In a servo's gear train this compound gear drives the output wheel. It carries 0.28 N·m at stall and turns at 159 rpm. Height 0 is the top of the gear it stands on.

- Runs greased on a fixed 1.5 mm pin. The pin's upper socket, 1.8 mm in radius, comes down to 6.9 mm.
- Driven by an 8-tooth pinion, module 0.35, shifted +0.45, 3.73 mm over tips, centres 7.3 mm, from 4.0 to 8.2 mm; ratio 33:8.
- That pinion's larger wheel has its top at −0.2 mm and comes within 1.4 mm of this axis.
- Drives a 21-tooth wheel, module 0.55, 12.56 mm over tips, centres 9.3 mm, from −0.3 to 4.0 mm; ratio 21:12. Its shaft, 3.05 mm in radius, continues upward.
- Ceiling at 8.4 mm; 20° teeth; 50,000 a year.

With 0.28 N·m to carry, the gear is moulded in PA6-GF30.

The ratios fix 33 teeth above and 12 below. The upper wheel is 12.16 mm over its tips and passes the output shaft by 0.17 mm. It is 3.55 mm thick and starts 0.5 mm above the output wheel. The lower pinion is 4.2 mm long, and 3.7 mm of it is in mesh.

A wheel below reaches almost to the pin. The gear therefore stands on a narrow collar, 1.2 mm in radius and 0.3 mm high, which keeps the pinion 0.5 mm above that wheel.

The pin's socket hangs below the ceiling, so the top is dished 1.35 mm deep. The dish floor leaves 0.2 mm of end float, and its middle is the thrust face. The gates lie in the dish on a 2.9 mm radius, clear of the socket. The bore is 1.54 mm. It is formed with both rows of teeth in one mould half, so they run true.

The model, in CadQuery:

```python
"""Third gear, on its own axis. Heights are from the servo's floor; the brief's height 0 is at z = 17.4."""

from math import acos, cos, degrees, hypot, pi, radians, sin, sqrt, tan
import cadquery as cq

MESH_4 = (0.55, 12, 21, 9.3, 0.25, 8.06, 12.56)  # third gear to output gear
MESH_3 = (0.35, 8, 33, 7.3, 0.45, 3.73, 12.16)  # second gear to third
PRESSURE_ANGLE, ROOT_CLEAR = 20, 0.25  # degrees, modules
BACKLASH = 0.025
BORE_PLAY = 0.04
MIDDLE_PIN_D = 1.5
END_FLOAT = 0.2  # room over every gear and pin, so that the case screws can't clamp them
WHEEL_GAP = 0.5
DECK_Z, DECK_T, THRUST_H = 13.1, 1.2, 0.2
DECK_TOP = DECK_Z + DECK_T
FIRST_Z, FIRST_FACE = DECK_TOP + THRUST_H, 1
SECOND_Z, SECOND_FACE = FIRST_Z + FIRST_FACE + WHEEL_GAP, 1.2
FIRST_TOP, THIRD_Z = SECOND_Z + SECOND_FACE + END_FLOAT, SECOND_Z + SECOND_FACE + WHEEL_GAP
OUTPUT_WHEEL_Z, OUTPUT_FACE = 17.1, 4.3
THIRD_WHEEL_Z, THIRD_FACE = OUTPUT_WHEEL_Z + OUTPUT_FACE + WHEEL_GAP, 3.55
THIRD_COLLAR_R, THIRD_RIM_R, THIRD_DISH_Z = 1.2, 4, 24.1  # the middle pin's upper socket reaches down into the third wheel's dish


def level(z):
    return cq.Workplane("XY", origin=(0, 0, z))


def polar(r, angle):
    return r * cos(radians(angle)), r * sin(radians(angle))


def turned(points):
    """The solid of a half section of (radius, z) points, about the z axis."""
    return cq.Workplane("XZ").polyline(points).close().revolve(360, (0, 0, 0), (0, 1, 0))


def involute(angle):
    return tan(angle) - angle


def root_round(base_r, root_r, gap):
    """The radius at which a full round on the root circle meets the flanks. gap: half the space's angle at the base circle."""
    centre_r = root_r / (1 - sin(gap))
    if gap > 0 and centre_r * cos(gap) < base_r:  # inside the base circle the flanks are radial
        return centre_r * cos(gap)
    for _ in range(20):
        centre_r = root_r + base_r * (gap + involute(acos(base_r / centre_r)))
    return hypot(base_r, sqrt(centre_r**2 - base_r**2) - (centre_r - root_r))


def teeth(z, module, count, shift, tip_r, root_r):
    """Involute teeth, one of them on +x, each thinned by half the backlash; the roots are full rounds, tangent to the flanks."""
    alpha = radians(PRESSURE_ANGLE)
    base_r = module * count / 2 * cos(alpha)
    at_base = (pi / 2 + 2 * shift * tan(alpha) - BACKLASH / 2 / module) / count + involute(alpha)
    foot_r = root_round(base_r, root_r, pi / count - at_base)
    radii = [foot_r + (tip_r - foot_r) * (k / 7) ** 1.5 for k in range(8)]
    flank = [(r, degrees(at_base - involute(acos(min(base_r / r, 1))))) for r in radii]
    step = 360 / count
    foot_angle = flank[0][1]
    outline = level(z).moveTo(*polar(foot_r, -foot_angle))
    for k in range(count):
        middle = k * step
        rising = [polar(r, middle - half) for r, half in flank]
        falling = [polar(r, middle + half) for r, half in reversed(flank)]
        outline = (
            outline.spline(rising[1:], includeCurrent=True)
            .threePointArc(polar(tip_r, middle), falling[0])
            .spline(falling[1:], includeCurrent=True)
            .threePointArc(polar(root_r, middle + step / 2), polar(foot_r, middle + step - foot_angle))
        )
    return outline.close()


def wheel_shift(mesh):
    """The wheel's profile shift that fills the mesh's centre distance."""
    module, pinion, wheel, centres, pinion_shift = mesh[:5]
    alpha = radians(PRESSURE_ANGLE)
    working = acos(module * (pinion + wheel) / 2 * cos(alpha) / centres)
    return (involute(working) - involute(alpha)) * (pinion + wheel) / (2 * tan(alpha)) - pinion_shift


def wheel_teeth(z, mesh):
    module, _, count, centres, _, pinion_d, wheel_d = mesh
    return teeth(z, module, count, wheel_shift(mesh), wheel_d / 2, centres - pinion_d / 2 - ROOT_CLEAR * module)


def pinion_teeth(z, mesh):
    module, count, _, centres, shift, pinion_d, wheel_d = mesh
    return teeth(z, module, count, shift, pinion_d / 2, centres - wheel_d / 2 - ROOT_CLEAR * module)


def gear_bore(pin_d, bottom, top):
    r = (pin_d + BORE_PLAY) / 2
    return turned([(0, bottom), (r + 0.1, bottom), (r, bottom + 0.1), (r, top), (0, top)])


wheel_top = THIRD_WHEEL_Z + THIRD_FACE
gear = (
    pinion_teeth(THIRD_Z, MESH_4)
    .extrude(THIRD_WHEEL_Z - THIRD_Z)
    .union(wheel_teeth(THIRD_WHEEL_Z, MESH_3).extrude(THIRD_FACE))
    .union(level(FIRST_TOP).circle(THIRD_COLLAR_R).extrude(THIRD_Z - FIRST_TOP))  # stands on the first gear
    # The dish; the middle of its floor is the thrust face, and the gates lie outside that
    .cut(turned([(0, THIRD_DISH_Z), (THIRD_RIM_R - 0.3, THIRD_DISH_Z), (THIRD_RIM_R, wheel_top), (0, wheel_top)]))
    .cut(gear_bore(MIDDLE_PIN_D, FIRST_TOP, THIRD_DISH_Z))
)

result = gear
```
